In a small battery pack, two 18650 cells stand side by side, 19.2 mm between centres, and their upper ends must be joined in parallel. Some pairs have their 6.6 mm plus buttons up, others their flat ends. Each button stands 1.2 mm above the can's rim, which is minus and is covered by a self-adhesive fish-paper ring, 18 mm outside, 8 mm inside and 0.3 mm thick. The joint passes 3.6 A in all to a stranded lead, 2 mm over its insulation. An insulating cap covers the pair; measured from the midpoint between the cells, its skirt ends 20.2 mm out and has a slot 6 mm wide on the line of centres, so the lead has to be attached beyond it. The pack is sealed for life and is sometimes knocked. A year's need is 80,000.

Spot welding joins the link to the cells without heating them much, and it wants thin sheet. Steel strip of 0.2 mm, bought nickel-plated, welds readily and takes solder.

The body is 8 × 28 mm. It covers the 6.6 mm plus buttons fully and reaches 4.4 mm past each cell's centre, so the same link suits either end of a cell. At a plus end the link and its tag cross the can's minus rim, so the insulating ring must be on before the link is welded: without it a knock or a bent tag could short the cell.

From one end a tag, 5 mm wide, runs out through the cap's 6 mm slot to 25.5 mm from the middle. The lead is soldered there, in a 1.6 mm hole at 23 mm, outside the cap's skirt and away from the cell's end. The tag carries the full 3.6 A; with 1 mm² of section over some 12 mm it loses only about 20 mW.

All corners are rounded, so that they don't cut into insulation. The flat outline and its hole are blanked in one stroke of a compound die.

The part in CadQuery (millimetres):

```python
"""Cell strip. Joins the tops of two cells. Its lead is soldered to the tag, outside the cap's skirt."""

import cadquery as cq

STRIP_SIZE = (8, 28, 0.2)
TAG_Y = 23

WIRE_HOLE = 1.6

x, y, tag, end = STRIP_SIZE[0] / 2, STRIP_SIZE[1] / 2, 2.5, TAG_Y + 2.5
strip = (
    cq.Workplane("XY")
    .polyline([(-x, -y), (x, -y), (x, y), (tag, y), (tag, end), (-tag, end), (-tag, y), (-x, y)])
    .close()
    .extrude(STRIP_SIZE[2])
    .edges("|Z and (not (<Y or >Y))").fillet(0.5)
    .edges("|Z and <Y").fillet(1)
    .edges("|Z and >Y").fillet(2)
    .faces(">Z").workplane(origin=(0, TAG_Y, 0))
    .hole(WIRE_HOLE)
)

result = strip
```
